Syringe pump carriages slide on two vertical guides, 800 guides a year, in lab air with the odd drip and no wipers. Each guide is pushed up from below through a Ø10 seat in a 10 mm high bar on the bench, and ends against the floor of a Ø10 blind socket that opens 207 mm up and is 12 mm deep. An M4 set screw meets it from the side 5 mm above the bench, and it must still come out again after years. Two PTFE-lined bushes, Ø10 × 15 mm and 37 mm apart, load it with 115 N each in opposite directions, and drag it along its axis with about 19 N.

The bushes' couple is 115 × 37 = 4.3 N m. On a Ø9.96 rod that is at most 44 MPa, and at mid-span it tilts the carriage by about 0.5 mrad. Ø9.96 also runs in the Ø10 bushes and slides through the Ø10 seat.

The rod is 218 mm long, so its foot ends 1 mm above the bench when the top meets the socket's floor.

I use 420 stainless because it hardens and still resists drips. The rod is turned, induction-hardened above its foot and ground. The foot stays soft for the set screw to grip.

A groove, Ø9.4 × 3.8 mm, lies at the screw's height. Any burr from the screw stays below the running diameter, so the rod can still be drawn out through its seat. Chamfers of 0.5 mm lead both ends in.

CAD program (CadQuery, mm):

```python
"""Guide rod, upright, with its foot at z = 0; the bench is at z = -ROD_Z."""

import cadquery as cq

EDGE = 0.5
FOOT_T = 10
ROD_D = 9.96
ROD_L, ROD_Z = 218, 1  # length, and height of the foot above the bench when the top meets the socket's floor
ROD_GROOVE_D = 9.4
ROD_GROOVE_W = 3.8
ROD_GROOVE_AT = (FOOT_T - ROD_GROOVE_W) / 2 - ROD_Z


def ring_groove(root_d, outer_d, z, width):
    return (
        cq.Workplane("XY", origin=(0, 0, z))
        .circle(outer_d / 2 + 1)
        .circle(root_d / 2)
        .extrude(width)
    )


rod = (
    cq.Workplane("XY")
    .circle(ROD_D / 2)
    .extrude(ROD_L)
    .faces("<Z or >Z")
    .edges()
    .chamfer(EDGE)
    .cut(ring_groove(ROD_GROOVE_D, ROD_D, ROD_GROOVE_AT, ROD_GROOVE_W))
)

result = rod
```
